A rubber scraper keeps paper dust out of a linear ball guide. It needs a stiff carrier, which is this piece. Dimensions are from the ball line and the guide's middle plane.

- Rubber is moulded onto the carrier. It is 41.6 mm wide and 1.5 mm thick overall, and its flaps wipe table grooves at ±20 mm.
- The carrier lies against a plastic end cover, about 12.3 mm high at that face.
- Two M3 screws pass through at 3 mm up, ±7 mm across. Their 5.7 mm heads must not clamp on rubber.
- The moving table leaves 7 mm above the ball line, the body 7 mm below it, and the table's walls stand at ±21 mm.
- Wiping drag is the only working load.
- Greased surroundings; rust would get into the balls.
- Quantity: 3,000 a year, with no press tool planned.

Without a press tool, a flat blank is best laser cut. It comes from 0.5 mm stainless 304 strip, which will not shed rust into the guide, and is tumbled to take off the burrs.

At 0.5 mm it leaves 1 mm of the scraper's thickness for rubber. The blank is 39.6 mm wide, so the rubber extends 1 mm past each end and steel stays 1.2 mm from the table's moving walls. Its 12.6 mm height covers the plastic face behind it and keeps 0.7 mm from both roof and body. Corners are rounded to 1 mm.

Two 3.2 mm holes clear the M3 screws. The heads bear on the bare plate, so the clamping force does not pass through rubber that would creep.

The part in OpenSCAD (millimetres):

```openscad
// Scraper plate.

$fn = 96;

END_COVER_H = 12.6;
SCRAPER_PLATE_T = 0.5;
SCRAPER_PLATE_W = 39.6;
COVER_SCREW_HOLE = 3.2;
SIDES = [1, -1];
COVER_SCREWS = [for (s = SIDES) [3, s * 7]];

corner_r = 1;

module plate_profile() {
    difference() {
        offset(r = corner_r)
            square([END_COVER_H - 2 * corner_r, SCRAPER_PLATE_W - 2 * corner_r], center = true);
        for (p = COVER_SCREWS)
            translate(p)
                circle(d = COVER_SCREW_HOLE);
    }
}

rotate([90, 0, 90])
    linear_extrude(height = SCRAPER_PLATE_T)
        plate_profile();
```
